- Holds a Wi-Fi stub antenna under a robot's steel deck, pointing at the plastic rim.
- Datum: the deck's underside, midway between two M3 countersunk screws that come through the deck 18 mm apart in x; y points along the antenna toward the rim.
- The antenna is 48 mm long and 9 mm thick. It sits on a 6.34 mm threaded socket, whose 8 mm nut goes on from behind.
- The rim's inner face crosses the antenna's axis at y = 55. It stands 42 degrees off square there and comes nearer toward -x. A window cover stands 1.6 mm in from it. A plastic shelf lies 37 mm below the deck.
- The antenna's axis should be at least 15 mm below the deck, since steel close by weakens it.
- The bracket is fitted to the deck before the deck goes on, and nobody can reach a loose nut later.
- Load: the antenna's 7 g and the tug of a thin lead.
- 1,000 a year.

The load is next to nothing, so reach and room decide the shape. A single bend in 2 mm S235 is enough: a flange under the deck and a leg that hangs from it.

The flange is 30 mm wide and has seats for two M3 press nuts, 18 mm apart. The screws from above then need no loose nuts.

The leg stands at y = -12 and is 27 mm long, which leaves 10 mm to the shelf. Its 6.5 mm hole lies 19 mm below the deck. The antenna starts at y = -10 and ends at y = 38, so 17 mm remain to the rim along the axis. The rim slants, so the least gap, from the side of the antenna's tapered tip to the window cover, is about 9 mm, which is still ample. Most of its length is past the flange, which ends at y = 6. The leg is behind the antenna's foot, not beside it, so it hides little of the signal. The nut and the lead are on its open rear side.

CAD program (OpenSCAD, mm):

```openscad
// Antenna bracket. Hangs under the deck, inside the plastic rim. Its origin lies between its screws.

$fn = 96;

THIN = 2;
ANTENNA_PITCH = 18;
CLINCH_SHANK = 4.2;  // shank of M3 self-clinching nuts
ANTENNA_LEG = 27;
ANTENNA_LEG_Y = -12;
ANTENNA_DROP = 19;
ANTENNA_HOLE = 6.5;
SIDES = [1, -1];
eps = 0.01;

function arc(centre, r, from, to) =
    let (steps = $fn / 4)
    [for (i = [0 : steps])
        let (a = from + (to - from) * i / steps)
        centre + r * [cos(a), sin(a)]];

// The section of a sheet that is folded at a right angle, with a bend of radius t inside.
module folded(front, back, leg, t) {
    bend = [back + 2 * t, -2 * t];
    polygon(concat(
        [[front, 0]],
        arc(bend, 2 * t, 90, 180),
        [[back, -leg], [back + t, -leg]],
        arc(bend, t, 180, 90),
        [[front, -t]]
    ));
}

difference() {
    rotate([90, 0, 90])
        linear_extrude(height = ANTENNA_PITCH + 12, center = true)
            folded(6, ANTENNA_LEG_Y, ANTENNA_LEG, THIN);

    for (side = SIDES)
        translate([side * ANTENNA_PITCH / 2, 0, -THIN - eps])
            cylinder(d = CLINCH_SHANK, h = THIN + 2 * eps);

    translate([0, ANTENNA_LEG_Y + THIN + eps, -ANTENNA_DROP])
        rotate([90, 0, 0])
            cylinder(d = ANTENNA_HOLE, h = THIN + 2 * eps);
}
```
